- Trim panel round the front of a 19 inch, 3U generator in the lower bay of a plasma cleaner.
- Datum: middle of the frame opening, 550 x 162.5; the panel's face is flush with the frame.
- The generator's face is 442 x 131.5, its middle 0.25 below the datum. It stands 0.8 ahead of the frame and should show an even gap.
- Its two ears span 482.6 x 132.5, and their fronts lie 1.2 behind the frame's face.
- Behind the ears are four M5 threads on a 465 x 120.65 pattern. They hold the generator, and there are no other fixing points for this panel.
- Service takes the panel off first, then slides the generator out.
- It carries no load but its own weight.
- 200 are needed a year.

The ears are wider than the generator's face, so this panel covers them and has to come off before the generator. It shares the generator's four screws: undoing them frees both. It is 1.2 DC01, laser cut, bent and powder coated.

- **Thickness:** 1.2 fills the step from the ears to the frame's face, so the panel lies on the ears and ends flush.
- **Opening:** 443.6 x 133.1, which leaves 0.8 round the generator's face.
- **Screw holes:** 6.6 for M5, so the panel can shift 0.8 each way and the gap can be evened out before tightening.
- **Flanges:** only about 13 of sheet is left above and below the opening. Flanges 10 deep on all sides keep these strips straight.
- **Outline:** 547 x 159.5, with a gap of 1.5 to the frame.

CAD program (CadQuery, mm):

```python
"""Lower fascia."""

import math

import cadquery as cq

UP = (0, 0, 1)
FRONT = (0, -1, 0)
BACK = (0, 1, 0)
LEFT = (-1, 0, 0)
RIGHT = (1, 0, 0)

CLEAR = {3: 3.4, 4: 4.5, 5: 5.5, 6: 6.6, 8: 9, 10: 11}
RACK_HOLES = (465, 120.65)
WIDTH = 600
BASE_Z, CROSS_Z = 30, 230  # the frame's underside; the cross rail's middle
TUBE = 25
BAY_W = WIDTH - 2 * TUBE
FLOOR_Z = BASE_Z + TUBE
LOWER_H = CROSS_Z - TUBE / 2 - FLOOR_Z
LOWER_Z = FLOOR_Z + LOWER_H / 2
SHEET = 1.2
GAP, PANEL_FLANGE = 1.5, 10
GEN_Z, GEN_FACE, GEN_FACE_GAP = 136, (442, 131.5), 0.8


def pan(w, h, t, east=0, north=0, west=0, south=0):
    """Folded sheet w x h outside, its underside on z = 0, with flanges of these outside heights."""
    bend = 2 * t
    s = math.sqrt(0.5)
    x0, x1 = -w / 2 + bend * bool(west), w / 2 - bend * bool(east)
    y0, y1 = -h / 2 + bend * bool(south), h / 2 - bend * bool(north)
    sheet = cq.Workplane("XY", origin=(x0, y0, 0)).box(x1 - x0, y1 - y0, t, centered=False)
    for high, start, out, length in (
        (east, (x1, y1, 0), RIGHT, y1 - y0),
        (north, (x0, y1, 0), BACK, x1 - x0),
        (west, (x0, y0, 0), LEFT, y1 - y0),
        (south, (x1, y0, 0), FRONT, x1 - x0),
    ):
        if high:
            along = cq.Vector(*out).cross(cq.Vector(*UP))
            flange = (
                cq.Workplane(cq.Plane(start, out, along))
                .moveTo(0, 0)
                .threePointArc((bend * s, bend - bend * s), (bend, bend))
                .lineTo(bend, high)
                .lineTo(t, high)
                .lineTo(t, bend)
                .threePointArc((t * s, bend - t * s), (0, t))
                .close()
                .extrude(length)
            )
            sheet = sheet.union(flange)
    return sheet


def panel(w, h, flange=PANEL_FLANGE):
    """A shallow tray for an opening of w x h. The lands that lie on the generator's ears are left bare of paint, which bonds it through them to the frame."""
    return pan(w - 2 * GAP, h - 2 * GAP, SHEET, *[flange] * 4).rotate((0, 0, 0), (1, 0, 0), 180)


face = cq.Workplane("XY", origin=(0, GEN_Z - LOWER_Z, 0))
opening = (
    face.rect(GEN_FACE[0] + 2 * GEN_FACE_GAP, GEN_FACE[1] + 2 * GEN_FACE_GAP)
    .extrude(-SHEET)
    .edges("|Z")
    .fillet(0.5)
)
rack_holes = (
    cq.Workplane("XY", origin=(0, GEN_Z - LOWER_Z, 0))
    .rarray(*RACK_HOLES, 2, 2)
    .circle(CLEAR[6] / 2)
    .extrude(-SHEET)
)

fascia = panel(BAY_W, LOWER_H).cut(opening).cut(rack_holes)

result = fascia
```
